- Stops a quadcopter's arm from swinging sideways in the body. One stands against each side of the arm, and must stay put when the arm is pulled out endways.
- The arm is 25 mm square. Body plates 3.5 mm thick lie on its top and bottom faces.
- Positions along the arm, from the frame's centre: the arm starts at 62 mm; both plates have slots at 76.5 and 112 mm, each 2.9 mm wide with a straight length of 12 mm, centred 13.75 mm from the arm's axis.
- M3 bolts cross the arm at mid-height, at 69 and 107.5 mm.
- Worst load: 50 N sideways at the motor, 335 mm out, which comes to 364 N at the outer pair of slots.
- Where this part stands, the plates end about 126 mm out.
- 4,000 a year, low price, dry outdoor use.

Two plates with slots call for a flat strip with tabs, which stays captive between them once the arm slides away. I rout it from 2.5 mm phenolic laminate; at this price a milled clamp is out.

The strip is 62 mm long and 25 mm high, the same as the gap. Two tabs point up and two down, each 12 mm long and 3.5 mm high, so they end flush with the plates' outer faces. The 364 N splits between an upper and a lower tab of 30 mm², about 6 MPa in shear.

Half-round reliefs 2.2 mm across at the tab roots let the shoulders seat on the plates, and 0.4 mm chamfers lead the tabs in. Two 3.2 mm holes take the cross bolts. The inner end has a small notch, 4 mm deep. Tumbling takes off the routed burrs.

CAD program (OpenSCAD, mm):

```openscad
// Root lock. Along +X from its inner end; Y is the height from the tube's axis.

$fn = 96;

PLATE_T = 3.5;  // body plates above and below the arm
SIDE_T = 2.5;  // this strip
M3_CLEAR = 3.2;
TAB_LEAD = 0.4;  // lead-in chamfer on a tab's corners
RELIEF_D = 2.2;  // cutter relief where a square corner must seat
TUBE = 25;
ROOT_PITCH = 38.5;
ROOT_CROSS_R = [69, 69 + ROOT_PITCH];
LOCK_START = 62;
LOCK_L = 62;
LOCK_TAB_R = [76.5, 112];
LOCK_TAB_L = 12;
LOCK_NOTCH_Z = 6;  // notch in the inner end
LOCK_NOTCH_L = 4;
LOCK_NOTCH_H = 3;

// Two tabs that stand out from the edges of a strip along X.
module tab_pair(x, length, width, reach) {
    translate([x, 0])
        hull() {
            square([length, width + 2 * reach - 2 * TAB_LEAD], center = true);
            square([length - 2 * TAB_LEAD, width + 2 * reach], center = true);
        }
}

// Half-round reliefs at the roots of such tabs, so that the shoulders seat.
module tab_reliefs(x, length, width) {
    for (sx = [-1, 1], sy = [-1, 1])
        translate([x + sx * (length + RELIEF_D) / 2, sy * width / 2])
            circle(d = RELIEF_D);
}

module slot_overall(length, height) {
    hull()
        for (s = [-1, 1])
            translate([s * (length - height) / 2, 0])
                circle(d = height);
}

module lock() {
    linear_extrude(SIDE_T)
        difference() {
            union() {
                translate([0, -TUBE / 2])
                    square([LOCK_L, TUBE]);
                for (r = LOCK_TAB_R)
                    tab_pair(r - LOCK_START, LOCK_TAB_L, TUBE, PLATE_T);
            }
            for (r = LOCK_TAB_R)
                tab_reliefs(r - LOCK_START, LOCK_TAB_L, TUBE);
            translate([0, LOCK_NOTCH_Z - TUBE / 2])
                slot_overall(2 * LOCK_NOTCH_L, LOCK_NOTCH_H);
            for (r = ROOT_CROSS_R)
                translate([r - LOCK_START, 0])
                    circle(d = M3_CLEAR);
        }
}

lock();
```
